We need 3,000 a year of the +225 V grid for a hot-cathode vacuum gauge. Electrons from a filament on the axis must cross it many times, so it has to be at least 90% open.

- Datum: gauge axis, with Z = 0 at the collector cage's lower edge, up positive, in mm.
- Filament: Ø0.15 hairpin, its legs spreading to y = ±2.3 at Z 24.5. Keep 1.5 clear.
- Cage: inside Ø22.4, Z 0 to 24. Surround the filament over most of this height.
- Terminals: post Ø0.5 at x −4.35, y 6.5, Z 0 to 26.5; pin Ø1.2 at x 4.7, y 6.5, from Z 24.5 upward.
- A Ø1.2 rod at another voltage passes at x 9, y −0.7. Keep 1 clear of it and the cage.
- Free height: Z −2 to 31.
- Degassing: current through the grid itself, up to 1.5 A at 2 V for ten minutes, in vacuum.
- Vibration: up to 120 Hz.

The grid is heated by its own current, so it is one free helix with a terminal at each end. Metal support rods along it would short the turns.

Wire of 0.2 mm at 3 mm pitch blocks 0.2/3 = 7% of the area. The mean diameter of 8 mm leaves about 1.7 mm to the filament's legs at the top turn. Seven and a half turns give 22.5 mm of height in the 24 mm cage, and the half turn brings the ends out on opposite sides, in line with the two terminals.

Each end leaves as a 6 mm tangent tail, bends up at 0.5 mm radius and ends in a 3.5 mm straight foot, which is spot welded along its post or pin.

About 204 mm of wire lies between the welds. Taking 0.27 µΩ·m for hot molybdenum, it has 0.27 × 0.204/0.0314 = 1.75 Ω and draws 1.1 A at 2 V. I estimate 940 °C, which molybdenum bears in vacuum, and a first resonance near 160 Hz. Both are to be tested.

CAD program (CadQuery, mm):

```python
"""Grid. Z is as in the brief, but the part is drawn a quarter turn about it: +X here is the gauge's +y, and +Y here is its -x."""

import cadquery as cq

CASE_Z = 32
TUBE_L = 41
FLOOR_H = 9
TUBE_Z = CASE_Z + FLOOR_H
HEADER_Z = TUBE_Z + TUBE_L
CAGE_H = 24
CAGE_TOP = HEADER_Z - 5
CAGE_Z = CAGE_TOP - CAGE_H
GRID_D, GRID_WIRE, GRID_PITCH, GRID_TURNS = 8, 0.2, 3, 7.5  # 93% open, for about 0.14 /Pa in nitrogen
GRID_TAIL = 6
GRID_BEND_R = 0.5
GRID_H = GRID_PITCH * GRID_TURNS
GRID_Z = CAGE_Z
PIN_END = CAGE_TOP + 0.5
LAP = 2  # of a wire on its pin
GRID_POST_L = PIN_END + LAP - GRID_Z
GRID_FOOT = GRID_POST_L - GRID_H - GRID_BEND_R


def coil_path(radius, pitch, turns, z=0):
    """A right-handed helix that starts on the +y side, half a turn at a time."""
    half = cq.Wire.makeHelix(pitch, pitch / 2, radius).Edges()[0]
    return [
        half.moved(cq.Location((0, 0, z + i * pitch / 2), (0, 0, 1), 90 + i * 180))
        for i in range(round(2 * turns))
    ]


coil = coil_path(GRID_D / 2, GRID_PITCH, GRID_TURNS)
low = (
    cq.Workplane("XZ", origin=(0, GRID_D / 2, 0))
    .moveTo(GRID_TAIL + GRID_BEND_R, GRID_BEND_R + GRID_FOOT)
    .vLine(-GRID_FOOT)
    .tangentArcPoint((-GRID_BEND_R, -GRID_BEND_R))
    .hLine(-GRID_TAIL)
    .wire()
    .val()
)
high = (
    cq.Workplane("XZ", origin=(0, -GRID_D / 2, GRID_H))
    .hLine(GRID_TAIL)
    .tangentArcPoint((GRID_BEND_R, GRID_BEND_R))
    .vLine(GRID_FOOT)
    .wire()
    .val()
)
path = cq.Wire.assembleEdges([*low.Edges(), *coil, *high.Edges()])

wire_end = cq.Plane(
    origin=(GRID_TAIL + GRID_BEND_R, GRID_D / 2, GRID_BEND_R + GRID_FOOT),
    xDir=(1, 0, 0),
    normal=(0, 0, -1),
)
result = cq.Workplane(wire_end).circle(GRID_WIRE / 2).sweep(path, transition="transformed")
```
